Laboratories draw acids, solvents and buffers from this 1 litre container through a hand pump screwed onto its neck, and store many side by side with wrap-round labels, 80 mm high, that must not rub. From the rim downwards the neck needs a GL45 outside thread (45 x 4 mm) at least 16 mm long, a 30 mm mouth for the pump's tubes, and 24 mm free of anything wider than the thread; the tubes can empty a depth of 210 to 280 mm, and the body must stay within 69 mm of the neck's axis to leave the pump's outlet clear. The pump bears on the rim, is tightened with about 1.5 N m and pressed with 30 N, the contents need shielding from light, and all of it is steamed at 121 °C; 8,000 are needed a year.

Storage side by side favours a square body. At 97 mm wide with 3.6 mm walls, the panel is about 88 mm across inside, or 7,300 mm². One litre then stands 1,000,000 / 7,300 = 137 mm deep, up to where the shoulder starts to round. A round bottle as wide would have only 6,140 mm². The corners reach 57.7 mm from the axis, inside the 69 mm allowed.

Amber glass resists the liquids and shields them from light. The neck is pressed, which forms its thread and 30 mm bore accurately. The body is blown in a split mould, then annealed to relieve stresses that steam heating would add to.

The rim is 223 mm above the bench and the floor 3.6 mm thick, so the inside is 219 mm deep. Between heel and shoulder the 87 mm high panel lies 0.7 mm back, which keeps labels from touching. The ribs under the heel run along the mould's opening direction, so both halves release.

The part in CadQuery (millimetres):

```python
"""Bottle."""

from math import copysign, cos, pi, sin
import cadquery as cq

RIM_Z = 223
GL45 = 45
GL45_BORE = 30
GLASS = 3.6  # blown wall
KNURLS, KNURL_PITCH, KNURL_HALF, KNURL_H = 33, 2.9, 43.5, 1.6  # ribs along the mould's pull
HEEL = [(0, 41.5, 4), (2.4, 44.7, 4), (6, 46.7, 4), (12, 47.9, 4), (19, 48.4, 4), (26, 48.5, 4), (34, 48.5, 4)]
PANEL = [(34, 47.8, 4), (121, 47.8, 4)]
SHOULDER = [(121, 48.5, 4), (130, 48.5, 4), (139, 48.5, 3.8), (148, 48.2, 3), (156, 46.3, 2.3), (163, 42, 2), (169, 36, 2),
            (175, 30, 2), (181, 26, 2), (187, 24.7, 2), (192, 24.5, 2)]
BEAD_D, BEAD_Z, BEAD_TOP, STEP_D, STEP_TOP = 59, 190.5, 196.5, 53, 199
LUGS, LUG_W, LUG_PROUD = 4, 4, 1.5
NECK_D, THREAD_Z = 43, 205.5


def bottle_outline(half, fullness, inset=0, z=0):
    """A rounded square with its corners on the axes, or the line that far inside it."""
    points = []
    for k in range(32):
        way = cos(k * pi / 16), sin(k * pi / 16)
        normal = cq.Vector(*(copysign(abs(v) ** (fullness - 1), v) for v in way)).normalized()
        reach = half / sum(abs(v) ** fullness for v in way) ** (1 / fullness)
        points.append(cq.Vector(*way) * reach - normal * inset)
    edge = cq.Edge.makeSpline(points, periodic=True, parameters=list(range(33)))
    return cq.Wire.assembleEdges([edge]).moved(cq.Location(cq.Vector(0, 0, z), cq.Vector(0, 0, 1), 45))


def bottle_loft(rows, wall=0):
    """The glass through these rows, or the room a wall further in."""
    wires = []
    for before, (z, half, fullness), after in zip(rows[:1] + rows, rows, rows[1:] + rows[-1:]):
        lean = cq.Vector(1, 0)
        if before[0] < z < after[0]:
            lean = cq.Vector(after[0] - before[0], before[1] - after[1]).normalized()
        wires.append(bottle_outline(half, fullness, wall * lean.x, z - wall * lean.y))
    return cq.Solid.makeLoft(wires)


def bottle_outside():
    glass = cq.Workplane(obj=bottle_loft(HEEL)).union(bottle_loft(PANEL)).union(bottle_loft(SHOULDER))
    profile = (
        cq.Sketch()
        .polygon([(0, BEAD_Z), (BEAD_D / 2, BEAD_Z), (BEAD_D / 2, BEAD_TOP), (STEP_D / 2, BEAD_TOP), (STEP_D / 2, STEP_TOP), (NECK_D / 2, STEP_TOP),
                  (NECK_D / 2, THREAD_Z - 1), (GL45 / 2, THREAD_Z), (GL45 / 2, RIM_Z), (0, RIM_Z), (0, BEAD_Z)])
        .vertices(">X")
        .fillet(2.6)
        .reset()
        .vertices(cq.selectors.NearestToPointSelector((STEP_D / 2, STEP_TOP, 0)))
        .fillet(1.5)
        .reset()
    )
    neck = cq.Workplane("XZ").placeSketch(profile).revolve(360, (0, 0, 0), (0, 1, 0))
    # Lugs for a cap's tamper ring, and the knurl of the standing ring
    lugs = (
        cq.Workplane("XY", origin=(0, 0, BEAD_TOP - 1))
        .polarArray(STEP_D / 2, 0, 360, LUGS)
        .rect(2 * LUG_PROUD, LUG_W)
        .extrude(STEP_TOP - BEAD_TOP)
    )
    knurl = (
        cq.Workplane("XY")
        .rarray(1, KNURL_PITCH, 1, KNURLS)
        .rect(4 * KNURL_HALF, KNURL_PITCH / 2)
        .extrude(KNURL_H)
        .intersect(cq.Solid.extrudeLinear(bottle_outline(KNURL_HALF, 4), [], cq.Vector(0, 0, KNURL_H)))
    )
    return glass.union(neck).union(lugs).union(knurl)


under, bore = SHOULDER[-2][1] - GLASS, GL45_BORE / 2
low, high = PANEL[0][0] - GLASS / 2, PANEL[1][0] + GLASS / 2
heel = [(GLASS, HEEL[1][1] - 1, 4), *HEEL[2:-1], (low, *HEEL[-1][1:])]
panel, shoulder = [(z, *PANEL[0][1:]) for z in (low, high)], [(high, *SHOULDER[0][1:]), *SHOULDER[1:-1]]

bottle = bottle_outside()
for rows in (heel, panel, shoulder):
    bottle = bottle.cut(bottle_loft(rows, GLASS))

# The pressed finish runs out into the blown wall
finish = (
    cq.Workplane("XZ")
    .polyline([(0, SHOULDER[-2][0] - 1), (under - 0.1, SHOULDER[-2][0] - 1), (under - 0.1, BEAD_Z), (bore + 2, STEP_TOP - 2), (bore, THREAD_Z - 2),
               (bore, RIM_Z), (0, RIM_Z)])
    .close()
    .revolve(360, (0, 0, 0), (0, 1, 0))
)

result = bottle.cut(finish)
```
